- Supports a wooden table top along its long side; two per table, 600 a year.
- Datum: the rail's middle, measured along it.
- Two steel cross tubes, 40 mm wide and 15 mm high, are welded to its inner side at ±300 mm. Their tops are flush with its own, under the wood.
- M6 screws go up into the wood at ±360 mm, each with a bought spacer, 12 mm in diameter and 13 mm long, to take the clamping force.
- The ends are closed by welded steel plates, 44 x 13 mm.
- The wood's flat underside ends 60 mm outside the rail's centreline.
- Load: up to 530 N down at either end.
- Indoors; seen and touched from below.

The cross tubes fix the height at 15 mm. A 40 x 15 x 2 mm mild steel box tube matches them, so the wood rests on one level and the welds join equal walls. It is sawn, drilled, welded and powder coated.

The rail is 766 mm long on its centreline. Each end overhangs the cross tube's edge by 63 mm, so 530 N gives 530 x 63/923 mm³ = 36 MPa.

The ends are cut at 30° in plan, with the inner side longer. The slanted end face measures 46 x 15 mm over its walls, and its opening 41.6 x 11 mm. The 44 x 13 mm plate lies on the walls and leaves about 1 mm round it for the weld.

At ±360 mm the lower wall has a 6.6 mm screw hole and the upper wall a 12.5 mm hole. The spacer enters from above and stands on the lower wall, so the tube is not crushed.

The part in CadQuery (millimetres):

```python
"""Rail."""

from math import radians, tan
import cadquery as cq

CLEAR = {4: 4.5, 5: 5.5, 6: 6.6, 8: 9}  # clearance holes for M4 to M8
BOX_W, BOX_H, BOX_WALL, BOX_CORNER = 40, 15, 2, 3
RAIL_L = 766
RAIL_MITRE = 30
RAIL_SCREW_X = 360
SPACER_HOLE = 12.5


def box_tube(length, holes):
    bore = (
        cq.Workplane("XY")
        .box(length, BOX_W - 2 * BOX_WALL, BOX_H - 2 * BOX_WALL)
        .edges("|X")
        .fillet(BOX_CORNER - BOX_WALL)
    )
    points = cq.Workplane("XY").pushPoints([(-holes, 0), (holes, 0)])
    screws = points.circle(CLEAR[6] / 2).extrude(BOX_H, both=True)
    spacers = points.circle(SPACER_HOLE / 2).extrude(BOX_H)
    return (
        cq.Workplane("XY")
        .box(length, BOX_W, BOX_H)
        .edges("|X")
        .fillet(BOX_CORNER)
        .cut(bore)
        .cut(screws)
        .cut(spacers)
    )


def rail_ends():
    """A block with the rail's mitred ends, to which the tube is trimmed."""
    slant = BOX_W * tan(radians(RAIL_MITRE))
    short, long = RAIL_L / 2 - slant, RAIL_L / 2 + slant
    return (
        cq.Workplane("XY")
        .polyline([(-short, -BOX_W), (short, -BOX_W), (long, BOX_W), (-long, BOX_W)])
        .close()
        .extrude(BOX_H, both=True)
    )


result = box_tube(RAIL_L + BOX_W, RAIL_SCREW_X).intersect(rail_ends())
```
